Two noise-makers stand on a table in one installation a year. In each, a motor whirls imitation leather flaps against a rock beside it, and this part ties the two together so that their distance stays fixed.

Datum: the motor's axis, x toward the rock.
- Motor side: three 12 mm hexagon posts at (36, 0), (0, 36) and (0, −36). They carry a 1.25 kg motor with its shaft upright.
- Rock side: centre at x = 158. Three like posts stand on a 36 mm radius round it, at 0°, 120° and 240°. They carry a loose rock of 1.45 kg.
- All posts have M5 threads, 15 mm deep, in their lower ends.
- The motor reacts with up to 2 N m about its axis.
- The unit stands free on a flat indoor table, and its weight should sit low.

Weight low down is useful here, so the base is a 15 mm aluminium plate of about 0.8 kg, milled in one piece. One setup drills all six holes, which fixes the 158 mm between motor and rock better than two joined feet would.

The outline is a slot shape, 244 by 86 mm: two half circles of 43 mm radius round the motor and rock centres. Each post stands 36 mm from its centre, which leaves 7 mm from the hole's middle to the edge at the closest place.

The holes are 5.5 mm and plain, without counterbores. An M5 × 25 screw from below then reaches 10 mm into its post, and its 5 mm head stands below the plate as a foot. Six heads carry the unit. Top and bottom edges have a 0.5 mm chamfer for the hands.

CAD program (CadQuery, mm):

```python
"""Slapper base."""

import math
import cadquery as cq

EDGE = 0.5  # broken edges and lead-ins
HOLE = {3: 3.4, 4: 4.5, 5: 5.5, 6: 6.6}  # clearance holes
BASE_T = 15
ROCK_DISTANCE, SLAPPER_BASE_W, SLAPPER_POST_R = 158, 86, 36
MOTOR_POSTS, ROCK_POSTS = (0, 90, 270), (0, 120, 240)


def sin(degrees):
    return math.sin(math.radians(degrees))


def cos(degrees):
    return math.cos(math.radians(degrees))


def polar(r, degrees):
    return r * cos(degrees), r * sin(degrees)


MOTOR_POST_AT = [polar(SLAPPER_POST_R, a) for a in MOTOR_POSTS]
ROCK_POST_AT = [(ROCK_DISTANCE + x, y) for x, y in (polar(SLAPPER_POST_R, a) for a in ROCK_POSTS)]

base = (
    cq.Workplane("XY")
    .center(ROCK_DISTANCE / 2, 0)
    .slot2D(ROCK_DISTANCE + SLAPPER_BASE_W, SLAPPER_BASE_W)
    .extrude(BASE_T)
    .faces("<Z or >Z")
    .edges()
    .chamfer(EDGE)
)
base = base.cut(
    cq.Workplane("XY")
    .pushPoints(MOTOR_POST_AT + ROCK_POST_AT)
    .circle(HOLE[5] / 2)
    .extrude(BASE_T)
)

result = base
```
